Design the floor of the front half of a wind-up caterpillar; 200,000 a year. Datum in mm: x back from the nose, y right of centre, z above the table.

- Axle: 1.5 diameter at x 29, z 6; wheel hubs start at y ±6.75.
- The rear half's tongue, 7 × 1.8, slides at z 3.2 to 5, its tip between x 14.3 and 21.3. It is driven with 0.5 N at y 6.9, z 13.5. The rear half itself comes up to x 46.
- Motor: x 10 to 41, y −2.9 to 4; underside z 7.2 behind x 24.4, z 6 ahead of x 22.6. Its drum, radius 7 about x 18, z 13.5, reaches y −7.6; a bulge on it, radius 2.2 about x 15.6, z 8.5, reaches y −7.1. Its crank sweeps a radius of 5.8 about x 25.2, z 13.5, from y 4.2 to 8.2. Its fin, x 33.3 to 36.9, y ±0.9, pushes back with up to 90 N.
- Shell: 1.9 socket from z 17 up at x 6.4; bosses for 1.7 screws at x 14, y ±9.7, z 6.6. At the floor its inner wall stands at x 1.3 in front and, at x 12, at y ±13.1.
- Pawl pin: 2.0, from the left at x 36.6, z 9.6. The pawl's heel hangs to z 5.8 and may lift 13°.

The tongue is driven well above and beside its own line, so the guide has to be long or it jams. I spread four straps from x 22.2 to 45.6, two under the tongue and two over it. They never overlap in plan, so the two mould halves meet through the channel and form it without a slide. The channel leaves 0.1 mm on each side of the tongue.

The upper straps end at z 7.2 and carry the motor. The rear one starts at x 37, 0.1 mm behind the fin, and takes its 90 N. Low walls up to z 10.5 locate the motor.

It is injection moulded in ABS with a 1.1 mm floor. That floor alone would bend, so 2 mm kerbs run along both sides to the screws' cups, and the left one dips under the drum. The same kerbs rise into cheeks for the axle. The screw heads sit in cups 1.5 mm deep. At full height the left cup's top edge would stand up to 0.1 mm inside the drum's bulge, at x 14.9, y −7.1; so between the kerb and y −7.4 it is cut down to z 6.1, like the kerb, which leaves 0.2 mm under the bulge. A small stop beside the left kerb catches the pawl's heel.

The model, in FreeCAD:

```python
"""Front chassis."""

import math
import FreeCAD as App
import Part
from FreeCAD import Vector

SIDES = (-1, 1)
PLAY = 0.2  # on the diameter of a pivot
KNURL_PRESS = 0.02  # where a knurled pin or axle bites into plastic
END_PLAY = 0.15
LEAD_IN = 0.3
AXLE_D = 1.5
WALL = 1.1
RIM = 4
HEAD_PLAN = 2.25  # fullness of an outline: 2 is an ellipse, more is squarer
POST_D = 2.6
PEG_D = 1.8
PEG_L = 2.8
FRONT_POST = (6.4, 0, 17)
FRONT_SCREWS = [(14, side * 9.7) for side in SIDES]
SCREW_D = 1.7
FLOOR_T = 1.1
FLOOR_Z = RIM + FLOOR_T
HEAD_FLOOR = (12, 10, 11.5, 12.7)
RAIL_Y, CHEEK_T, KERB_Z = 6.6, 2, 7.2
FRONT_KERB = (22.2, 45.6)
FRONT_CHASSIS_END = FRONT_KERB[1]
TONGUE_W = 7
TONGUE_T = 1.8
TONGUE_Z = 3.2
CHANNEL_START = 13.7
STRAP_T = 1
LOWER_STRAPS, UPPER_STRAPS = [(22.2, 24.7), (42.8, FRONT_CHASSIS_END)], [(25.2, 27.6), (37, 42.3)]  # far apart, as the tongue is driven from above and beside its own line
CUP_D, CUP_BORE_D, CUP_DEPTH = 5.5, 3.5, 1.5
SCREW_Z = RIM + CUP_DEPTH
CUP_Z = SCREW_Z + FLOOR_T
SKID_X, SKID_L, SKID_W, SKID_Z = 5.4, 6.2, 2.9, 0.6
CRADLE_X, CRADLE_Z, CRADLE_GAP = (16.4, 19.5), 10.5, 0.1
SADDLE_R = 7.4  # about the drum's axis, where the left kerb passes under the drum
CUP_CUT_Y = -7.4  # from the kerb out to here the left cup is as low as the kerb, to clear the drum's bulge
FRONT_AXLE = 29
AXLE_CHEEK_L, AXLE_CHEEK_Z = 5, 7.9
WHEEL_D = 12
AXLE_Z = WHEEL_D / 2
PAWL_PIVOT = (7.6, 3.6)
PAWL_ARM_T, PAWL_HEEL_W, PAWL_HEEL_L, PAWL_LIFT, PAWL_STOP_Z = 0.85, 1, 3.8, 13, 6.6
EYE_D = 4.6
PIN_D = 2
ARBOR_AT, MOTOR_Y = (18, 13.5), 4
CASE_WALL = 1
CASE_PLAN = [(-8, -7.5, 2), (4.6, -7.5, 2), (6.4, -6.3, 2), (23, -6.3, 2), (23, 7.6, 2), (-8, 7.6, 5.4)]  # corners and their radii
GEAR_ROOM_TOP = 4.9
SPRING_FLOOR = GEAR_ROOM_TOP + CASE_WALL
SPRING_ROOM_TOP = 10.2
LID_T = 1.4
MOTOR_W = SPRING_ROOM_TOP + LID_T


def polar(r, angle):
    return (r * math.cos(math.radians(angle)), r * math.sin(math.radians(angle)))


CASE_FRONT = CASE_PLAN[0][0]
CASE_REAR = CASE_PLAN[3][0]
CASE_BOTTOM = CASE_PLAN[0][1]
CASE_STEP = CASE_PLAN[3][1]
PAWL_STOP = -PAWL_HEEL_W / 2 * math.cos(math.radians(PAWL_LIFT)) - PAWL_HEEL_L * math.sin(math.radians(PAWL_LIFT))  # from the pawl's pivot


def evenly(points, count):
    """Points at even steps along a fine line."""
    run = [0]
    for a, b in zip(points, points[1:]):
        run.append(run[-1] + math.dist(a, b))
    between = []
    for k in range(1, count):
        s = run[-1] * k / count
        i = sum(r <= s for r in run) - 1
        t = (s - run[i]) / (run[i + 1] - run[i])
        between.append(tuple(u + (v - u) * t for u, v in zip(points[i], points[i + 1])))
    return [points[0], *between, points[-1]]


def oval_points(fore, aft, half, plan):
    """An oval outline in plan, about its middle."""
    full = lambda v: math.copysign(abs(v) ** (2 / plan), v)
    ways = [polar(1, k / 2) for k in range(721)]
    return evenly([((aft if c > 0 else fore) * full(c), half * full(s)) for c, s in ways], 28)[:-1]


def ring(points):
    curve = Part.BSplineCurve()
    curve.interpolate(Points=points, PeriodicFlag=True, Parameters=[float(k) for k in range(len(points) + 1)])
    return Part.Wire([curve.toShape()])


def oval(x, fore, aft, half, plan, z):
    return Part.Face(ring([Vector(x + u, y, z) for u, y in oval_points(fore, aft, half, plan)]))


def united(shapes):
    whole = shapes[0]
    for shape in shapes[1:]:
        whole = whole.fuse(shape).removeSplitter()
    return whole


def drafted(x0, x1, y0, y1, z, height, taper):
    """A block that narrows away from its rectangle at z; a negative height goes down."""
    u, v, h = (x1 - x0) / 2, abs(y1 - y0) / 2, abs(height)
    d = h * math.tan(math.radians(taper))
    block = Part.makeWedge(-u, 0, -v, d - v, d - u, u, h, v, v - d, u - d)
    block.rotate(Vector(0, 0, 0), Vector(1, 0, 0), math.copysign(90, height))
    block.translate(Vector((x0 + x1) / 2, (y0 + y1) / 2, z))
    return block


def upright(x0, x1, y0, y1, top, round_top=0):
    """A drafted block that stands on a chassis floor; its sizes hold at the floor."""
    block = drafted(x0, x1, y0, y1, FLOOR_Z, top - FLOOR_Z, 0.6)
    if round_top:
        ends = [e for e in block.Edges if e.CenterOfMass.z > top - 0.01 and abs(e.CenterOfMass.y - (y0 + y1) / 2) < 0.01]
        block = block.makeFillet(round_top, ends)
    return block


def running_gear(axle, kerb, post, screws):
    """What both chassis carry: kerbs, cheeks for the axle, a post and a stop for the pawl, and a pegged post and two cups for the shell."""
    pawl = axle + PAWL_PIVOT[0]
    post_h = post[2] - FLOOR_Z
    foot_r = POST_D / 2 + post_h * math.tan(math.radians(0.6))
    peg = Part.makeCylinder(PEG_D / 2, PEG_L, Vector(*post))
    peg = peg.makeChamfer(LEAD_IN, [e for e in peg.Edges if e.CenterOfMass.z > post[2] + PEG_L - 0.01])
    gear = [Part.makeCone(foot_r, POST_D / 2, post_h, Vector(post[0], post[1], FLOOR_Z)), peg]
    for side in SIDES:
        gear.append(upright(*kerb, side * (RAIL_Y - CHEEK_T), side * RAIL_Y, KERB_Z))
        gear.append(upright(axle - AXLE_CHEEK_L / 2, axle + AXLE_CHEEK_L / 2, side * (RAIL_Y - CHEEK_T), side * RAIL_Y, AXLE_CHEEK_Z, 1.8))
    gear.append(upright(pawl - EYE_D / 2 - 0.1, pawl + EYE_D / 2 + 0.1, -RAIL_Y, CHEEK_T - RAIL_Y, AXLE_Z + PAWL_PIVOT[1] + EYE_D / 2, 2))
    stop_w = 2 * (END_PLAY + PAWL_ARM_T)
    gear.append(Part.makeBox(WALL, stop_w, PAWL_STOP_Z - RIM, Vector(pawl + PAWL_STOP - WALL, -RAIL_Y - stop_w / 2, RIM)))
    for x, y in screws:
        cup = Part.makeCylinder(CUP_D / 2, CUP_Z - FLOOR_Z, Vector(x, y, FLOOR_Z))
        cup.rotate(Vector(x, y, 0), Vector(0, 0, 1), math.copysign(75, -y))  # the seam lies inside the neck
        gear.append(cup)
    return united(gear)


def chassis_holes(axle, screws):
    holes = [
        Part.makeCylinder((AXLE_D + PLAY) / 2, 2 * (RAIL_Y + 1), Vector(axle, -RAIL_Y - 1, AXLE_Z), Vector(0, 1, 0)),
        Part.makeCylinder((PIN_D - KNURL_PRESS) / 2, CHEEK_T + 1.1, Vector(axle + PAWL_PIVOT[0], -RAIL_Y - 1, AXLE_Z + PAWL_PIVOT[1]), Vector(0, 1, 0)),
    ]
    for place in screws:
        holes.append(Part.makeCylinder(CUP_BORE_D / 2, CUP_DEPTH, Vector(*place, RIM)))
        holes.append(Part.makeCylinder((SCREW_D + PLAY) / 2, CUP_Z - RIM, Vector(*place, RIM)))
    return holes


x, z = ARBOR_AT
right, left, flange = MOTOR_Y + CRADLE_GAP, MOTOR_Y - MOTOR_W - CRADLE_GAP, MOTOR_Y - SPRING_FLOOR - CASE_WALL - CRADLE_GAP
front, rear = x + CASE_FRONT - CRADLE_GAP, x + CASE_REAR + CRADLE_GAP

skid = drafted(SKID_X - SKID_L / 2, SKID_X + SKID_L / 2, -SKID_W / 2, SKID_W / 2, RIM, SKID_Z - RIM, 3)
skid = skid.makeFillet(2.4, [e for e in skid.Edges if e.CenterOfMass.z < SKID_Z + 0.01 and abs(e.CenterOfMass.y) < 0.01])
skid = skid.makeFillet(0.6, [e for e in skid.Edges if e.CenterOfMass.z < RIM - 0.1 and abs(e.CenterOfMass.y) > 1])

# the kerbs run on to the cradle's walls and the screws' cups, so that the head doesn't hang on the bare floor
cups = FRONT_SCREWS[0][0]
neck = []
for side in SIDES:
    neck.append(upright(cups, FRONT_AXLE, side * (RAIL_Y - CHEEK_T), side * RAIL_Y, KERB_Z))
    neck.append(upright(cups, CRADLE_X[1], side * (RAIL_Y - CHEEK_T), side * (WALL - left), CUP_Z))
low, high = Vector(x, 0, z - SADDLE_R), Vector(x, 0, z + SADDLE_R)
saddle = Part.Wire([
    Part.Arc(low, Vector(x + SADDLE_R, 0, z), high).toShape(),
    *Part.makePolygon([high, Vector(cups - 1, 0, z + SADDLE_R), Vector(cups - 1, 0, z - SADDLE_R), low]).Edges,
])
neck = united(neck).cut(Part.Face(saddle).extrude(Vector(0, -MOTOR_W, 0)))

chassis = united([
    oval(*HEAD_FLOOR, HEAD_PLAN, RIM).extrude(Vector(0, 0, FLOOR_T)),
    Part.makeBox(FRONT_CHASSIS_END - HEAD_FLOOR[0], 2 * RAIL_Y, FLOOR_T, Vector(HEAD_FLOOR[0], -RAIL_Y, RIM)),
    skid,
    running_gear(FRONT_AXLE, FRONT_KERB, FRONT_POST, FRONT_SCREWS),
])
# the left cup's edge passes under the drum's bulge
chassis = chassis.cut(Part.makeBox(CUP_D, -RAIL_Y - CUP_CUT_Y, 1, Vector(cups - CUP_D / 2, CUP_CUT_Y, z - SADDLE_R)))

parts = [chassis, neck]
strap_h = RIM - TONGUE_Z + PLAY / 2 + STRAP_T
for start, end in LOWER_STRAPS:
    parts.append(Part.makeBox(end - start, TONGUE_W + 3, strap_h, Vector(start, -(TONGUE_W + 3) / 2, RIM - strap_h)))
for strap in UPPER_STRAPS:  # the motor sits on them
    parts.append(upright(*strap, 1 - RAIL_Y, RAIL_Y - 1, z + CASE_STEP))
parts += [
    upright(rear - 3, UPPER_STRAPS[1][1], CHEEK_T - RAIL_Y - 0.2, flange, CRADLE_Z),
    upright(rear - 4, UPPER_STRAPS[1][1], right, right + WALL, CRADLE_Z),
    upright(rear, UPPER_STRAPS[1][1], flange - WALL, right + WALL, CRADLE_Z),
    upright(front - WALL, front, flange, right + WALL, CRADLE_Z),
    upright(front - WALL, CRADLE_X[1], right, right + WALL, CRADLE_Z),
    upright(*CRADLE_X, left - WALL, left, CRADLE_Z),
    upright(CHANNEL_START - 1.6, CHANNEL_START - 0.3, flange, right + 0.5, z + CASE_BOTTOM),
]
chassis = united(parts)

channel = Part.makeBox(FRONT_CHASSIS_END, TONGUE_W + PLAY, TONGUE_T + PLAY, Vector(CHANNEL_START, -(TONGUE_W + PLAY) / 2, TONGUE_Z - PLAY / 2))
for hole in [channel, *chassis_holes(FRONT_AXLE, FRONT_SCREWS)]:
    chassis = chassis.cut(hole)

result = chassis.removeSplitter()
Part.show(result)
```
